Fingers and chips have to be kept away from a belt drive that turns at 750 rpm on top of a milling head. Design the wall around it; a base plate and a lid close the two ends.

Datum: spindle axis, at the base plate's top face; x toward the motor, 148 mm away. The base plate has holes for M5 screws from below at (−39.2, ±39.2), (75, ±55.5) and (197, ±49). The lid uses M4 screws at the same places, and its underside lies at 67 mm. Wall, plate and lid should finish flush: a 62 mm radius about the spindle, straight sides at y ±62, and an end at x 210 with 20 mm corners.

Inside, the belt reaches 42.3 mm from the spindle axis. The motor's pulley is 82 mm across and can shift outward by 1.5 mm. Keep 5 mm clear.

It carries only itself and knocks in handling, and weight rides on the head. 40 a year.

The wall has to take threads from both ends, so the screws set its thickness. At 13 mm, an M5 hole has 4 mm of metal on each side. M5 threads go 13 mm in from below and M4 threads 12 mm in from above, on the same centres. In the 67 mm height they never meet.

The inside then lies 49 mm from the spindle axis, 6.7 mm from the belt. Beyond the motor's pulley there are 197 − 149.5 − 41 = 6.5 mm.

At 40 a year, a casting would need a pattern and still have both faces and twelve holes machined. I mill the ring from 6061 plate, which is light on the moving head. The block stays on a carrier while the inside and outside are cut, so the open ring isn't squeezed in a vise; the carrier is faced off last. The 20 mm corners, inside as well, let a large cutter run round. Powder coating protects it from oil and knocks.

The model, in build123d:

```python
"""Belt housing."""

import math
from build123d import *

PITCH = {3: 0.5, 4: 0.7, 5: 0.8, 6: 1, 8: 1.25, 10: 1.5, 12: 1.75, 16: 2}
TAP_DRILL = {3: 2.5, 4: 3.3, 5: 4.2, 6: 5, 8: 6.8, 10: 8.5, 12: 10.2, 16: 14}
RUN_OUT = 3  # pitches drilled beyond a blind thread
POINT = 0.3  # a drill's point, in diameters
CASE_R = 62
CASE_END = 210
CASE_CORNER = 20
CASE_WALL = 13
CASE_H = 67
CASE_MID = CASE_R - CASE_WALL / 2
CASE_SCREWS = [(x, s * y) for x, y in ((-CASE_MID * math.sqrt(0.5), CASE_MID * math.sqrt(0.5)), (75, CASE_MID), (197, 49)) for s in (-1, 1)]
UP = (0, 0, 1)
DOWN = (0, 0, -1)


def at_z(points, z):
    return [(x, y, z) for x, y in points]


def facing(point, way):
    """The place of a piece whose z axis points that way."""
    return Location(Plane(origin=point, z_dir=way))


def revolved(outside, inside=()):
    """A solid of revolution about z from its outer and inner half outlines, both listed upward."""
    core = list(inside) or [(0, outside[0][1]), (0, outside[-1][1])]
    with BuildPart() as solid:
        with BuildSketch(Plane.XZ):
            Polygon(*outside, *reversed(core), align=None)
        revolve(axis=Axis.Z)
    return solid.part


def holes(points, way, *steps, lead=0, pointed=False):
    """Sinks a hole of (diameter, depth) steps from each point into the piece being built."""
    outline, top = ([(steps[0][0] / 2 + lead, 0)] if lead else []), lead
    for d, depth in steps:
        outline += [(d / 2, top), (d / 2, depth)]
        top = depth
    tool = revolved(outline, [(0, 0), (0, top + pointed * POINT * steps[-1][0])])
    with Locations(*[facing(p, way) for p in points]):
        add(tool, mode=Mode.SUBTRACT)


def blind_taps(points, way, size, depth):
    holes(points, way, (size, depth), (TAP_DRILL[size], depth + RUN_OUT * PITCH[size]), pointed=True)


def case_outline(inset=0):
    r = CASE_R - inset
    with BuildSketch() as outline:
        Rectangle(CASE_END - inset, 2 * r, align=(Align.MIN, Align.CENTER))
        fillet(outline.vertices().group_by(Axis.X)[-1], CASE_CORNER)
        Circle(r)
    return outline.sketch


with BuildPart() as housing:
    extrude(case_outline(), amount=CASE_H)
    extrude(case_outline(CASE_WALL), amount=CASE_H, mode=Mode.SUBTRACT)
    blind_taps(at_z(CASE_SCREWS, 0), UP, 5, 13)
    blind_taps(at_z(CASE_SCREWS, CASE_H), DOWN, 4, 12)

result = housing.part
```
